- Closes one side of a drone's round camera drum, and holds the hollow axle on which the drum tilts.
- Datum: the drum's centre; x outward along the tilt axis, y aft, z up. Angles run from aft through up.
- The drum's bore is 82.4 across and ends at x = 25. Radial holes for 2.2 screws lie at x = 20, at -125°, -5° and 115°, with their heads seated at radius 43.4.
- The camera inside reaches x = 15.
- The axle has a shoulder of 12.5 and, inside the drum, a flange of 17 x 1.5 with its outer face at x = 23.
- The fixed yoke starts at x = 26. Two ribs on it, 2.5 thick, begin at x = 27 and run outward from radius 11.5, at 140° and 300°. With these the lid must stop the tilt, yet leave it free from 20° up to 100° down; the camera looks toward 180° when level.
- Loads: 10 N at the axle on landing, 0.07 N m at the stops.
- 120 a year.

Three jobs meet here: cover, axle seat and tilt stop. One printed PA12 piece does them all, and the loads are small enough for nylon.

The disc is 82 across, 0.2 clear of the bore all round, and 2 thick, from x = 23 to 25. A central hole of 12.8 takes the axle's shoulder with 0.15 for adhesive. The flange bears on the inner face, so the bond isn't alone in holding the axle.

Three lugs reach inward to x = 16.5, 1.5 mm short of the camera. They have radial pilots of 1.7, so the screws come in through the drum's rim and none shows on the lid's face.

The stop is a pin, 6 across and 4 long, at radius 25 and 180°. It overlaps the yoke's ribs by 2 mm. Pin and rib touch 9.8° before their centres meet, which allows 30° up and 110° down, 10° past the travel needed. The motor presses it with 0.07 / 0.025 = 2.8 N.

The part in build123d (millimetres):

```python
"""Axle lid, about the drum's centre, with y aft and z up. It closes the drum's right side, so outward is -x here."""

from build123d import *

SIDES = (1, -1)  # left, right
BOND = 0.15  # glue line
SEAT_PLAY = 2 * BOND  # on the diameter of a bonded round seat
PILOT_22 = 1.7
DRUM_HALF = 25
LID_R, LID_T, LID_SCREW_X, LID_SCREW_R, LID_SCREW_ANGLES = 41, 2, 20, 43.4, (-125, -5, 115)
AXLE_SHOULDER = 12.5
STOP_R = 25
STOP_D = 6
BASE = (Align.CENTER, Align.CENTER, Align.MIN)
TOP = (Align.CENTER, Align.CENTER, Align.MAX)
CUT = Mode.SUBTRACT


def facing(point, way):
    return Plane(point, z_dir=way).location


RIGHT = (-1, 0, 0)
LID_SEATS = {s: [Pos(s * LID_SCREW_X, 0, 0) * Rot(a - 90, 0, 0) * Pos(0, 0, LID_SCREW_R) for a in LID_SCREW_ANGLES] for s in SIDES}


def drum_lid(s):
    """A side of the drum, with a lug for each radial screw."""
    with BuildPart() as lid:
        with Locations(*[seat * Pos(s * (DRUM_HALF - LID_SCREW_X - 4.25), 0, -6) for seat in LID_SEATS[s]]):
            Box(8.5, 7, 9)
        Cylinder(LID_R, 60, rotation=(0, 90, 0), mode=Mode.INTERSECT)
        with Locations(facing((s * DRUM_HALF, 0, 0), (s, 0, 0))):
            Cylinder(LID_R, LID_T, align=TOP)
        with Locations(*LID_SEATS[s]):
            Hole(PILOT_22 / 2, 12)
    return lid.part


with BuildPart() as lid:
    add(drum_lid(-1))
    Cylinder((AXLE_SHOULDER + SEAT_PLAY) / 2, 60, rotation=(0, 90, 0), mode=CUT)
    with Locations(facing((-DRUM_HALF, -STOP_R, 0), RIGHT)):
        Cylinder(STOP_D / 2, 4, align=BASE)  # tilt stop

result = lid.part
```
